- Pivot for a thumb trigger, anchored in the printed nylon grip of a handheld tool.
- Datum: the pivot axis, at the lower face of the trigger's eye; z points away from the grip.
- The eye is 5 mm wide and has a flanged bush of 8 mm bore. The 0.5 mm below it is for the flange.
- The grip offers a boss 16.5 mm across, whose top is at z = -0.5. Nothing may go deeper than z = -7.
- An M4 screw with an 11 mm head keeps the trigger on, and must not clamp it.
- Load: allow 20 N of lean from the operator's thumb, along the axis and 50 mm off it.
- The trigger swings 33.6 degrees at hand speed; 40 are needed a year.

The lean is the case that counts: 20 N x 50 mm = 1 N m, trying to tip the post out of soft nylon. The foot is therefore wider than the journal. At 12 mm across and 6 mm long it presses on its edges with about 6 x 1000 / (12 x 6²) = 14 MPa. A plain 8 mm pin would press with 21 MPa. The foot is glued in, so the nylon needs no thread.

Above it the journal is 8 mm less 0.03 mm of running clearance. It ends 0.1 mm beyond the eye, so the screw's head seats on metal and the trigger stays free. The M4 thread is 7 mm deep and runs down into the foot.

All of this is round about one axis, so the post is turned from 12 mm bar in 7075-T6. A chamfer at each end leads it into the grip and the bush.

The model, in build123d:

```python
"""Saddle post. The saddle's journal, on a wide foot that spreads the thumb's side load into the grip."""

import math
from build123d import *

def polar(r, angle):
    return Vector(r * math.cos(math.radians(angle)), r * math.sin(math.radians(angle)))


def heading(v):
    return math.degrees(math.atan2(v.Y, v.X))


MAIN_JOURNAL = 8
MAIN_W = 5
RUN = 0.03
HEAD_PLAY = 0.1
GAP = 0.5  # between the grip's boss and the trigger's eye, for the bush's flange
LEAD = 0.3  # lead-in of the foot and the journal
M4 = 4
SADDLE_POST = (12, 6.5)  # its foot: diameter, and depth below z = 0, of which the lower 6 is in the grip


def belt(*nodes):
    """The outline that runs anticlockwise round circles (centre, radius); a negative radius is a hollow."""
    nodes = [(Vector(c), r) for c, r in nodes]
    runs = []
    for (a, ra), (b, rb) in zip(nodes, nodes[1:] + nodes[:1]):
        angle = heading(b - a) - math.degrees(math.asin((rb - ra) / (b - a).length))
        runs.append((a + polar(ra, angle - 90), b + polar(rb, angle - 90), angle))
    edges = []
    for (start, end, angle), following in zip(runs, runs[1:] + runs[:1]):
        edges.append(Edge.make_line(start, end))
        if (following[0] - end).length > 1e-6:
            edges.append(Edge.make_tangent_arc(end, polar(1, angle), following[0]))
    return Face(Wire(edges))


def polygon(*corners):
    """An outline through corners (x, y), or (x, y, radius) where they are rounded."""
    points, nodes = [Vector(c[0], c[1]) for c in corners], []
    if sum(a.cross(b).Z for a, b in zip(points, points[1:] + points[:1])) < 0:
        return polygon(*corners[::-1])
    for k, corner in enumerate(corners):
        before, after = (points[k - 1] - points[k]).normalized(), (points[(k + 1) % len(points)] - points[k]).normalized()
        r = corner[2] if len(corner) > 2 else 0
        centre = points[k] + (before + after).normalized() * r / math.sin(math.acos(before.dot(after)) / 2) if r else points[k]
        nodes.append((centre, math.copysign(r, after.cross(before).Z)))
    return belt(*nodes)


def turned(*profile):
    """The section (radius, z) of a piece that is revolved about z."""
    return Plane.XZ * polygon(*profile)


SADDLE_POST_TOP, SADDLE_THREAD = MAIN_W + HEAD_PLAY, 7

(d, depth), j, t, top = SADDLE_POST, (MAIN_JOURNAL - RUN) / 2, M4 / 2, SADDLE_POST_TOP
with BuildPart() as part:
    revolve(turned((0, -depth), (d / 2 - LEAD, -depth), (d / 2, LEAD - depth), (d / 2, -GAP), (j, -GAP), (j, top - LEAD), (j - LEAD, top),
                   (t, top), (t, top - SADDLE_THREAD), (0, top - SADDLE_THREAD)), Axis.Z)

result = part.part
```
